A bait boat's hopper door is turned by a shaft that enters the hull through its wall. Design the bearing that guides the shaft there.

Along the shaft, z = 0 is the wall's dry face and positive is the wet side. The wall is ABS, 3.3 mm thick, with a 17 mm hole and a flat pad 24 mm wide round it on the dry side. The stainless steel shaft is 11.94 mm in diameter. It carries an O-ring of 1.5 mm cord at z = -0.8, in a groove with a 9.5 mm floor, and this must seal in your bore.

The shaft's inner end is fixed to a gear motor, whose axis may miss the hole's by a few tenths. Set screws at z = -12.3 and 12.7 must stay within reach.

It carries 9 N sideways and turns 85° at 72° a second, a few dozen times a day. Lake water with bait in it. 6,000 a year, two per boat.

The motor sets the shaft's axis, and the wall's hole will not match it exactly. So the bush is 16 mm outside in the 17 mm hole. It goes in on its shaft and is bonded where it comes to lie, with 0.5 mm of adhesive all round when it is centred. A flange, 22 mm across and 2 mm thick, rests on the pad on the dry side, squares the bush and covers the gap.

I turn it from C360 brass, which runs well on a steel shaft and stands fresh water. The bore is reamed to 12 mm, which leaves 0.06 mm of play. Over the groove it leaves 1.25 mm for the 1.5 mm cord, a squeeze of 17%.

It is 12 mm long, from z = -7.3 to 4.7, well clear of both set screws. At 9 N on 12 x 12 mm the pressure is only 0.06 MPa, so wear is no concern. A 0.5 mm chamfer at the dry end of the bore leads it over the O-ring.

The model, in build123d:

```python
"""Door bush. z is the boat's y, positive toward the wet side as in the brief; the wall's dry face, the brief's z = 0, lies at z = -83.7 here. It goes in on its shaft and is bonded in a wide hole, so that it sets in line with the gear motor"""

import math
from build123d import *

DRAFT = 1
THROAT_Z = 118
WELL_SEAM_Z = 136
HULL_WALL = 3
DOOR_BAY_Y = (-80, 168)
LEAF_THICK = 1
FOLD_GAP = 1.4
LEAF_Z = THROAT_Z - FOLD_GAP
ROD_D = 6
HINGE_Z = LEAF_Z - LEAF_THICK - ROD_D / 2
DOOR_SHAFT_D = 12
BUSH_D = 16
BUSH_FLANGE_D = 22
BUSH_Y = (-91, -79)


def tan(degrees):
    return math.tan(math.radians(degrees))


def turned(profile):
    """A solid of revolution about z from (diameter, z) corners."""
    with BuildPart() as body:
        with BuildSketch(Plane.XZ):
            Polygon(*[(d / 2, z) for d, z in profile], align=None)
        revolve(axis=Axis.Z)
    return body.part


TRUNK_Z = WELL_SEAM_Z - HULL_WALL
BAY_FRONT_Y = DOOR_BAY_Y[0] - (TRUNK_Z - HINGE_Z) * tan(DRAFT)
BUSH_FLANGE_Y = round(BAY_FRONT_Y - HULL_WALL - 0.3, 1)
END_CHAMFER = 0.5
FLANGE_THICK = 2

c, (dry, wet), d, back = END_CHAMFER, BUSH_Y, DOOR_SHAFT_D, BUSH_FLANGE_Y - FLANGE_THICK
with BuildPart() as bush:
    add(turned([(d, dry + c), (d + 2 * c, dry), (BUSH_D, dry), (BUSH_D, back), (BUSH_FLANGE_D, back), (BUSH_FLANGE_D, BUSH_FLANGE_Y),
                (BUSH_D, BUSH_FLANGE_Y), (BUSH_D, wet - c), (BUSH_D - 2 * c, wet), (d, wet)]))

result = bush.part
```
